This part links a robot vacuum's bin to its fan and leads the exhaust away. The datum is the fan's axis, in the plane of three post tops at (−25, −31), (−29, 40) and (−11, 132); x is left, y rearward, z up. The fan's top, 2 mm below, has a 26 mm inlet at the origin and an outlet at x 14.5 to 32.3, y 17 to 34. The bin's window is x 5.5 to 22.5, z −8 to 9, in a wall at y = 144.2. Exhaust must leave near y = 135, beside a wheel housing at x = 35.5. A 24.4 mm wheel motor lies along x at y = 50.7, z = −8.7, from x = 23 outward; on its suspension arm it can rise 0.2, or drop 8 and move 5.5 rearward. The deck is at z = 16. Up to y = 116, a roller housing fills the space below z = −5.5 for x under 14. Suction is 4 kPa; 100,000 a year.

The two streams run between the same ends of a low space, one forward and one back, so I put two channels side by side with a common wall, in one ABS moulding. It is open at the top for the mould's core, and a separate cover closes it. The trough is 13.8 mm high, with a 2 mm floor and walls of about 1.6.

The suction channel is about 21 × 11.8 mm inside, some 250 mm². Near the bin its underside drops to z = −11, so that the channel meets the whole window. The exhaust has to cross the wheel motor, so its underside rises there to 4.3 mm, 0.8 above the can, or 0.6 with the arm at its upper stop. It keeps about 300 mm² because the part beside the motor stays deep. Toward the rear it narrows to under 8 mm beside the bin's channel, so it deepens to z = −27 and keeps nearly the same area. Three ears, 2 mm thick, take screws into the posts.

CAD program (build123d, mm):

```python
"""Fan duct, in the robot's coordinates: x left, y rearward, z up from the ground. The brief's datum lies at (63, -84, 53)."""

import math
from build123d import *

WALL = 2
THIN = 1.6
DRAFT = 0.6
SHUT_OFF = 3.5  # degrees that an edge leans where the mould's halves shut on each other
THIN_BLEND = 0.8
CLEAR = 3.2
CUT, KEEP = Mode.SUBTRACT, Mode.INTERSECT


def polar(radius, angle, start=(0, 0)):
    return start[0] + radius * math.cos(math.radians(angle)), start[1] + radius * math.sin(math.radians(angle))


DECK = 69
FAN = (63, -84)
FAN_EYE = 26
DUCT_Z = 53
DUCT_TOP = 66.8
DUCT_END = 58.2
DUCT_MOUTH = (67, 87)
DUCT_SUMP = 42
DUCT_X, EXHAUST_X, EXHAUST_Y, EXHAUST_FOOT = (42, 66.7), (79.5, 98), (-71, 51), 26  # the suction channel; the exhaust channel beside it
MOTOR_HUMP = (85, -45, -21.5, 57.3)  # from this x, between these y and up to this z the wheel motor passes under the exhaust
DUCT_SCREWS = [(38, -115), (34, -44), (52, 48)]


def rect(x0, x1, y0, y1, r=0):
    with BuildSketch(mode=Mode.PRIVATE) as outline:
        with Locations(((x0 + x1) / 2, (y0 + y1) / 2)):
            RectangleRounded(abs(x1 - x0), abs(y1 - y0), r) if r else Rectangle(abs(x1 - x0), abs(y1 - y0))
    return outline.face()


def disc(centre, d):
    return Face(Wire.make_circle(d / 2)).moved(Location(centre))


def poly(points, r=0):
    with BuildSketch(mode=Mode.PRIVATE) as outline:
        Polygon(*points, align=None)
        if r:
            fillet(outline.vertices(), r)
    return outline.face()


def hull(circles, grow=0):
    """The outline that a band takes round circles (centre, radius), listed anticlockwise."""
    circles = [(c, r + grow) for c, r in circles]
    pairs = list(zip(circles, circles[1:] + circles[:1]))
    normals = [math.degrees(math.atan2(b[1] - a[1], b[0] - a[0]) - math.acos((ra - rb) / math.dist(a, b))) for (a, ra), (b, rb) in pairs]
    edges = []
    for ((a, ra), (b, rb)), before, after in zip(pairs, normals[-1:] + normals, normals):
        edges.append(Edge.make_three_point_arc(*(polar(ra, n, a) for n in (before, before + (after - before) % 360 / 2, after))))
        edges.append(Edge.make_line(polar(ra, after, a), polar(rb, after, b)))
    return Face(Wire(edges))


def rise(outlines, start, end, mode=Mode.ADD, draft=DRAFT, plane=Plane.XY):
    """Extrudes outlines from start to end along the plane's normal; they narrow by the draft on the way."""
    way = plane.z_dir * math.copysign(1, end - start)
    faces = [f.moved(plane.offset(start).location) for outline in (outlines if isinstance(outlines, list) else [outlines]) for f in outline.faces()]
    solids, root = [Solid.extrude(f, way * abs(end - start)) for f in faces], Plane(plane.offset(start).origin, z_dir=way)
    if draft:
        solids = [s.draft([f for f in s.faces() if abs(f.normal_at().dot(way)) < 0.5], root, draft) for s in solids]
    add(solids, mode=mode)


def flat(outlines, start, end, mode=Mode.ADD, plane=Plane.XY):
    rise(outlines, start, end, mode, 0, plane)


def posts(points, d, start, end, mode=Mode.ADD, draft=DRAFT, plane=Plane.XY):
    """Round bosses or cores, d across at start."""
    length, way = abs(end - start), plane.z_dir * math.copysign(1, end - start)
    tip = d / 2 - length * math.tan(math.radians(draft))
    frames = [Plane(plane.from_local_coords((*p, start)), x_dir=plane.x_dir, z_dir=way) for p in points]
    add([Solid.make_cone(d / 2, tip, length, f) if draft else Solid.make_cylinder(d / 2, length, f) for f in frames], mode=mode)


def rods(points, d, start, end, mode=Mode.ADD, plane=Plane.XY):
    posts(points, d, start, end, mode, 0, plane)


def holes(points, d, start, end, plane=Plane.XY):
    rods(points, d, start, end, CUT, plane)


def lower_edges(builder):
    """Where the walls of a channel's core meet its level or sloping underside."""
    faces = builder.faces()
    walls = {e for f in faces if abs(f.normal_at().Z) < 0.1 for e in f.edges()}
    return [e for f in faces if f.normal_at().Z < -0.5 for e in f.edges() if e in walls]


ALONG_X = Plane.YZ  # outlines in (y, z), lengths in x


def side_core(outlines, start, end, plane, draft=0):
    """A body to cut out of the moulding, extruded along the plane's normal."""
    with BuildPart(mode=Mode.PRIVATE) as core:
        rise(outlines, start, end, draft=draft, plane=plane)
    return core.part


FAN_OUTLET = (14.5, 32.3, 17, 34)


def fan_outlet(grow):
    x0, x1, y0, y1 = FAN_OUTLET
    return rect(x0 - grow, x1 + grow, y0 - grow, y1 + grow, 1 + grow)


def duct_plan(inset, past=0):
    """The suction channel, from the bin to the fan's eye."""
    x0, x1 = DUCT_MOUTH[0] - THIN + inset, DUCT_MOUTH[1] + THIN - inset
    left, right, end, slant = DUCT_X[0] + inset, DUCT_X[1] - inset, DUCT_END + past, inset / 3
    channel = [(left, FAN[1]), (right, FAN[1]), (right, 2 + slant), (x1, 34 + slant), (x1, end), (x0, end), (x0, 46 - slant), (left, 12 - slant)]
    return [disc(FAN, 43 - 2 * inset), poly(channel)]


def exhaust_plan(inset, past=0):
    """The exhaust channel, from the fan's outlet to its open end beside the wheel housing; it shares a wall with the suction channel."""
    outline = rect(DUCT_X[1] - 4, EXHAUST_X[1] - inset, EXHAUST_Y[0] + inset, DUCT_END + 10, 3 - min(inset, 2))
    return outline.cut(*duct_plan(0 if inset else THIN, 20), rect(0, 200, EXHAUST_Y[1] + past, 200)).faces().sort_by(SortBy.AREA)[-1]


def exhaust_well(start, end, inset):
    """Behind the wheel motor the exhaust deepens as it narrows."""
    side = [(-12 + inset / 2, DUCT_Z + inset), (18 + inset / 2, EXHAUST_FOOT + inset), (70, EXHAUST_FOOT + inset), (70, DECK), (-12 + inset / 2, DECK)]
    plan = exhaust_plan(THIN + 0.1, 3) if inset else exhaust_plan(0)
    with BuildPart(mode=Mode.PRIVATE) as body:
        rise(plan.intersect(rect(EXHAUST_X[0] + inset, 200, -20, 200)).faces()[0], start, end)
        flat(poly(side), 0, 100, KEEP, ALONG_X)
    return body.part


def sump(start, end, inset):
    """The duct deepens toward its mouth."""
    side = [(32 + inset / 3, DUCT_Z + inset), (48 + inset / 3, DUCT_SUMP + inset), (70, DUCT_SUMP + inset), (70, DECK), (32 + inset / 3, DECK)]
    with BuildPart(mode=Mode.PRIVATE) as body:
        rise(duct_plan(THIN + 0.1, 3)[1] if inset else duct_plan(0)[1], start, end)
        flat(poly(side), 0, 100, KEEP, ALONG_X)
    return body.part


def motor_hump():
    x, y0, y1, z = MOTOR_HUMP
    return side_core(rect(x - 0.2, EXHAUST_X[1] + 25, y0 - 0.2, y1 + 0.2), DUCT_Z, z, Plane.XY, SHUT_OFF)


x, y0, y1, z = MOTOR_HUMP
with BuildPart(mode=Mode.PRIVATE) as suction:
    rise(duct_plan(THIN + 0.1, 3), DUCT_TOP, DUCT_Z + WALL)
    add(sump(DUCT_TOP, DUCT_SUMP, WALL))
    fillet(lower_edges(suction), THIN_BLEND)
with BuildPart(mode=Mode.PRIVATE) as exhaust:
    rise(exhaust_plan(THIN + 0.1, 3), DUCT_TOP, DUCT_Z + WALL)
    add(exhaust_well(DUCT_TOP, EXHAUST_FOOT, WALL))
    fillet(lower_edges(exhaust), THIN_BLEND)
    rise(rect(x - THIN, 110, y0 - THIN, y1 + THIN), DUCT_Z, z + THIN, CUT)
with BuildPart() as duct:
    rise([*duct_plan(0), exhaust_plan(0)], DUCT_Z, DUCT_TOP)
    add([sump(DUCT_Z, DUCT_SUMP, 0), exhaust_well(DUCT_Z, EXHAUST_FOOT, 0)])
    flat([hull([(ear, 4.2), (root, 7)]) for ear, root in zip(DUCT_SCREWS, (FAN, (52, -44), (68, 36)))], DUCT_Z, DUCT_Z + WALL)
    add([suction.part, exhaust.part], mode=CUT)
    add(motor_hump(), mode=CUT)
    holes([FAN], FAN_EYE + 1, DUCT_Z, DUCT_TOP)
    flat(fan_outlet(0).moved(Location(FAN)), DUCT_Z, DUCT_Z + WALL, CUT)
    holes(DUCT_SCREWS, CLEAR, DUCT_Z, DUCT_Z + WALL)

result = duct.part
```
